- Endless track for one side of a 304 g toy robot that drives and spins on indoor floors.
- Runs on two equal wheels with axles 80 mm apart. Neither axle can be adjusted.
- Each wheel has a drum of 17.8 mm radius and 12 mm width, between two toothed rims.
- Each rim has 12 teeth up to 19.9 mm radius. Between them are round scallops of 5.4 mm radius, centred 22.4 mm from the axle. The two rims are half a pitch apart.
- The teeth must not touch the floor.
- The hull's wall is 11.5 mm inboard of the track's middle plane.
- Load: 1.5 N of weight a track, and up to 80 mN m from the driven wheel if the track is held.
- It must go on by hand after the wheels are fixed.
- 200,000 a year.

With fixed axles the track has to supply its own tension, so I injection mould it in TPE of 60 Shore A and make it too short. Its inside radius at the bends is 17 mm against the drum's 17.8, which stretches it 1.8 %.

A centre band 6.4 wide and 3 mm thick carries the pull. A web 11.6 wide and 1.4 thick lies on the drum between the rims. Lugs reach out to 19.6 mm overall width and drop into the scallops, so the drive does not rely on friction. There are 28 on each edge, staggered by half a pitch to suit the rims. They are 9.8 mm apart as moulded and 10 when stretched, which is the wheels' pitch.

The mould parts along the middle of the band. The tread falls 0.9 mm towards each edge, which also frees the lugs from the cavity. With 3 mm of rubber on the drum, the band stands 0.9 mm beyond the teeth.

CAD program (CadQuery, mm):

```python
"""Track. Moulded in the shape in which it lies, and not as a ring"""

import math
import cadquery as cq

WHEEL_R = 20
WHEELBASE = 80
AXLE_Y = WHEELBASE / 2
TRACK_W, BAND_W, BAND_T, WEB_W, WEB_T, TRACK_CROWN = 19.6, 6.4, 3, 11.6, 1.4, 0.9
BAND_R, LUG_OUT, LUG_IN = WHEEL_R - BAND_T, 5.8, 4
NEUTRAL_R = BAND_R + (BAND_W * BAND_T ** 2 + (WEB_W - BAND_W) * WEB_T ** 2) / 2 / (BAND_W * BAND_T + (WEB_W - BAND_W) * WEB_T)  # where the band bends
LUGS = 28  # evenly spaced along the band; fitted, their pitch is 10, as is that of the wheels


def both_sides(half):
    """A closed outline from its right half."""
    return [*half, *((-u, v) for u, v in reversed(half) if u)]


def lug_places(stagger):
    """Round one edge of the track from the middle of a bend, with y pointing outward; stagger is 0 or half a pitch."""
    quarter = math.pi * NEUTRAL_R / 2
    pitch = (2 * WHEELBASE + 4 * quarter) / LUGS
    places = []
    for k in range(LUGS // 2):
        way = (k + stagger) * pitch
        run = min(max(way - quarter, 0), WHEELBASE)
        places.append(cq.Location((run - AXLE_Y, 0, 0), (0, 0, 1), 90 - math.degrees((way - run) / NEUTRAL_R)))
    return [cq.Location((0, 0, 0), (0, 0, 1), turn) * place for turn in (0, 180) for place in places]


def band(thickness, width):
    outer_r = BAND_R + thickness
    return (
        cq.Workplane("XY")
        .slot2D(WHEELBASE + 2 * outer_r, 2 * outer_r)
        .slot2D(WHEELBASE + 2 * BAND_R, 2 * BAND_R)
        .extrude(width / 2, both=True)
    )


# one lug, from the middle of the track to its edge
lug = (
    cq.Workplane("XY")
    .polyline(both_sides([(LUG_IN / 2, BAND_R + 0.2), (LUG_OUT / 2, WHEEL_R - 1.2), (LUG_OUT / 2, WHEEL_R + 0.5)]))
    .close()
    .extrude(TRACK_W / 2)
    .val()
)

# the crowned envelope: a straight run between two half-round ends
crown_z = TRACK_W / 2 - ((TRACK_W - BAND_W) / 2 - 0.4)
section = [
    (0, -TRACK_W / 2),
    (WHEEL_R - TRACK_CROWN, -TRACK_W / 2),
    (WHEEL_R, -crown_z),
    (WHEEL_R, crown_z),
    (WHEEL_R - TRACK_CROWN, TRACK_W / 2),
    (0, TRACK_W / 2),
]
end = (
    cq.Workplane("YZ", origin=(-AXLE_Y, 0, 0))
    .polyline(section).close()
    .revolve(180, (0, 0, 0), (0, 1, 0))
)
crown = (
    cq.Workplane("YZ")
    .polyline(both_sides(section)).close()
    .extrude(AXLE_Y, both=True)
    .union(end)
    .union(end.rotate((0, 0, 0), (0, 0, 1), 180))
)

# band and lugs are made too high, and the crown trims them to WHEEL_R
track = band(BAND_T + 1, BAND_W).union(band(WEB_T, WEB_W))
for stagger, bottom in ((0, 0), (0.5, -TRACK_W / 2)):
    lugs = cq.Compound.makeCompound(
        [lug.moved(cq.Location((0, 0, bottom)) * place) for place in lug_places(stagger)]
    )
    track = track.union(cq.Workplane(obj=lugs))
track = track.intersect(crown, clean=True)

result = track
```
